Please design the service door at the back of the guide robot's pedestal. It covers the mains bay, and cord, switch and network lead must stay usable with it shut.

Measured from floor and vertical axis, the pedestal is a white cone with outside radius 311 at height 8 and 267 at height 235. The opening is 240 × 158 with 3 mm corner radii, centred at height 125. A ledge 8 wide runs round it, 4 below the outer surface. Its inner corners have a radius of 45, and the ledge is wide enough there for M4 threads, square to the skin on a 214 × 130 pattern about the same centre. Behind it, all at height 80, are the mains inlet at x = +54, a rocker switch at 0 and a network socket at −54. The mains plug's body is 31 wide and 20 high, sits 3 above the inlet's centre and passes through the door's surface; the switch lies about 21 behind that surface.

It gets kicked and mopped. Twelve a year.

The door has to continue the pedestal's cone, so I form it in the same shape as the pedestal, in V0-grade ABS, and paint it white. At 4 mm thick it fills the depth over the ledge and lies flush.

It measures 237 × 155 mm, which leaves a gap of 1.5 mm all round for trimming scatter and paint. Its corners are square and still clear the opening's 3 mm radii.

Three 44 mm holes face the sockets. The plug's body, whose corners lie at most 20.3 mm from the hole's centre, passes through, and a finger reaches the recessed switch. The holes leave 10 mm webs between them. Once unscrewed, the door can slide back over the plug and along the cord, so it is no interlock: the cord must be unplugged before the bay is opened.

Nor does the door keep mop water out: the holes are open from 58 mm above the floor, and inlet and switch lie about 20 mm behind them. Before the pedestal is mopped, the cord must be unplugged at its far end, and it stays so until inlet and switch are dry. The cleaner has to learn that from the door, so I have it lettered in black above the holes, 10 mm high and under clear lacquer that the mop can't rub through. Somebody will still forget, so I ask the station's electrician for a 30 mA residual-current device on the socket that feeds the cord.

Four 4.5 mm holes, drilled square to the skin, take M4 button-head screws.

CAD program (CadQuery, mm):

```python
"""Pedestal door. Lies flush. The mains plug passes through it. Z = 0 is the pedestal's lower edge, 8 above the floor; the back is at +y"""

from math import hypot, sqrt
import cadquery as cq

CLEAR = {2: 2.4, 3: 3.4, 4: 4.5, 5: 5.5, 6: 6.6, 8: 9}  # clearance holes
PEDESTAL_FOOT_Z, PEDESTAL_TOP_Z = 8, 235
PEDESTAL_FOOT_R, PEDESTAL_TOP_R = 311, 267
PEDESTAL_WALL = 4  # it gets stepped on
PEDESTAL_H = PEDESTAL_TOP_Z - PEDESTAL_FOOT_Z
PEDESTAL_LEAN = (PEDESTAL_FOOT_R - PEDESTAL_TOP_R) / PEDESTAL_H
PORT_D, PORT_Z = 44, 80
DOOR_OPENING = (240, 158)
DOOR_Z = 125
DOOR_GAP = 1.5
DOOR_SCREW_PITCH = (214, 130)
MAINS_X, SWITCH_X, NETWORK_X = 54, 0, -54


def corners(width, height, at=(0, 0)):
    return [(at[0] + i * width / 2, at[1] + j * height / 2) for i in (-1, 1) for j in (-1, 1)]


def on_pedestal(x, z):
    """The place on the pedestal's back, in its own coordinates, z above the floor; its Z points out."""
    r = PEDESTAL_FOOT_R - (z - PEDESTAL_FOOT_Z) * PEDESTAL_LEAN
    y = sqrt(r**2 - x**2)
    return cq.Plane(origin=(x, y, z - PEDESTAL_FOOT_Z), xDir=(-y, x, 0), normal=(x, y, r * PEDESTAL_LEAN))


DOOR_SCREWS = [on_pedestal(x, z) for x, z in corners(*DOOR_SCREW_PITCH, (0, DOOR_Z))]

# the pedestal's leaning wall, all the way round
wall_width = PEDESTAL_WALL * hypot(1, PEDESTAL_LEAN)
wall = (
    cq.Workplane("XZ")
    .polyline([
        (PEDESTAL_FOOT_R - wall_width, 0),
        (PEDESTAL_FOOT_R, 0),
        (PEDESTAL_TOP_R, PEDESTAL_H),
        (PEDESTAL_TOP_R - wall_width, PEDESTAL_H),
    ])
    .close()
    .revolve(360, (0, 0, 0), (0, 1, 0))
)

part = (
    cq.Workplane("XZ", origin=(0, 0, DOOR_Z - PEDESTAL_FOOT_Z))
    .rect(*(size - 2 * DOOR_GAP for size in DOOR_OPENING))
    .pushPoints([(x, PORT_Z - DOOR_Z) for x in (MAINS_X, SWITCH_X, NETWORK_X)])
    .circle(PORT_D / 2)
    .extrude(-PEDESTAL_FOOT_R)
    .intersect(wall)
)
for place in DOOR_SCREWS:
    part = part.cut(cq.Workplane(place).circle(CLEAR[4] / 2).extrude(6, both=True))

result = part
```
